A mower's keypad needs a top skin that keeps rain out and lets fingers work the keys through it.

Origin at the recess's centre, y toward the mower's front, in mm:
- Recess in the housing: 81.4 × 112.4 (long side along y), corners 11.2, with a rim 1.2 above its floor.
- Stop button's well: 44.3 across at (0, 18). It must stay open.
- Four keys under 16 openings at (±25, −31) and (±25, −8).
- Four light pipes at (0, −31), (0, −10) and (±9, −10), with heads 3.6 across and 0.6 high that stand on the recess's floor.
- Two M2.5 rain electrodes at (±5, 47), whose 4.7 heads tighten down onto the skin.

Wet fingers, sun and grass juice. Fitted by hand, without tools. 4,000 a year.

The skin must bend under a fingertip over a 16 mm opening and still lie flat elsewhere. Polyester 0.2 mm thick does that and takes repeated flexing. Plain polyester turns brittle in the sun, so it must be a UV-stabilised outdoor grade. It comes with adhesive on its back, so it's pressed down by hand. A steel-rule die cuts outline and holes in one stroke.

The outline is 81 × 112 mm with 11 mm corners. That leaves 0.2 mm to the recess all round, so the film drops in without riding up on the rim.

The keys get no holes: the closed film over them is the rain seal. The light pipes' heads are higher than the film, so they come through holes of 4.3 mm. The electrodes pass through 3.2 mm holes, and their heads clamp the edges. The stop button's hole is 45 mm, which sets the film's edge 0.35 mm back from the well, where the moving cap can't lift it.

Each hole leaves 0.35 mm all round its light pipe, electrode or well, because the film can lie 0.2 mm off centre in the recess. Holes 0.5 mm smaller would leave only 0.1 mm, and the film would then catch on a light pipe or an electrode, or stand 0.1 mm over the well. As it is, 0.15 mm remains at the worst, and the electrodes' heads still cover the film's edge by about half a millimetre.

CAD program (build123d, mm):

```python
"""Keypad film.

The recess's centre lies at (0, -156), and the mower's front is toward -y; z = 0 is the film's underside.
"""

import math
from build123d import *

SLIGHT = math.tan(math.radians(0.6))  # the taper of posts() unless told; the film's holes are straight
POD = [(44.5, 96, 15), (44.5, 216, 15)]
FILM_IN, FILM_T, FILM_HOLE = 4, 0.2, 4.3
LAMPS = [(0, 125), (-9, 146), (0, 146), (9, 146)]
RAIN_X = 5
RAIN_AHEAD = 203
RAIN_HOLE = 2.7  # in the housing; the film's is wider
STOP_AHEAD = 174
STOP_D = 43
UP = (Align.CENTER, Align.CENTER, Align.MIN)
CUT = Mode.SUBTRACT


def both(half):
    """The left half's corners or places, followed by their twins on the right."""
    return [*half, *[(-p[0], *p[1:]) for p in reversed(half) if p[0]]]


def moved(corners, inset):
    """An outline with its sides moved inward, all alike or each by its own amount; the radii follow."""
    count = len(corners)
    insets = inset if isinstance(inset, list) else [inset] * count
    points = [Vector(u, v) for u, v, _ in corners]
    sense = math.copysign(1, sum(points[k - 1].cross(points[k]).Z for k in range(count)))
    result = []
    for k, (point, corner) in enumerate(zip(points, corners)):
        before, after = (point - points[k - 1]).normalized(), (points[(k + 1) % count] - point).normalized()
        turn = before.cross(after).Z
        point += (after * insets[k - 1] - before * insets[k]) * (sense / turn)
        shrink = math.copysign(1, turn * sense) * (insets[k - 1] + insets[k]) / 2
        result.append((point.X, point.Y, corner[2] and max(corner[2] - shrink, 1)))
    return result


def rounded(corners):
    """The face inside corners (u, v, radius)."""
    points, runs = [Vector(u, v) for u, v, _ in corners], []
    for k, (point, (_, _, radius)) in enumerate(zip(points, corners)):
        before, after = (point - points[k - 1]).normalized(), (points[(k + 1) % len(points)] - point).normalized()
        half = math.acos(before.dot(after)) / 2
        reach, bulge = radius * math.tan(half), radius * (1 / math.cos(half) - 1)
        runs.append((point - before * reach, point + (after - before).normalized() * bulge, point + after * reach))
    edges = []
    for k, run in enumerate(runs):
        edges.append(Edge.make_line(runs[k - 1][2], run[0]))
        if corners[k][2]:
            edges.append(Edge.make_three_point_arc(*run))
    return Face(Wire(edges))


def plan(corners, z, inset=0):
    """A level sketch of an outline at height z."""
    return rounded([(x, -ahead, r) for x, ahead, r in moved(corners, inset)]).moved(Pos(0, 0, z))


def posts(places, d, z0, z1, lean=SLIGHT, mode=Mode.ADD):
    """Round bosses or holes, d across at z0 and widening toward z1."""
    wide = d + 2 * abs(z1 - z0) * lean
    with Locations(*[(x, -ahead, min(z0, z1)) for x, ahead, *_ in places]):
        if lean:
            Cone(*((d / 2, wide / 2) if z0 < z1 else (wide / 2, d / 2)), abs(z1 - z0), align=UP, mode=mode)
        else:
            Cylinder(d / 2, abs(z1 - z0), align=UP, mode=mode)


def holes(places, d, z0, z1):
    posts(places, d, z0, z1, 0, CUT)


with BuildPart() as film:
    extrude(plan(both(POD), 0, FILM_IN), FILM_T, dir=(0, 0, 1))
    # The holes leave 0.35 all round, as the film can lie 0.2 off centre
    holes([(0, STOP_AHEAD)], STOP_D + 2, 0, FILM_T)
    holes(LAMPS, FILM_HOLE, 0, FILM_T)
    holes(both([(RAIN_X, RAIN_AHEAD)]), RAIN_HOLE + 0.5, 0, FILM_T)

result = film.part
```
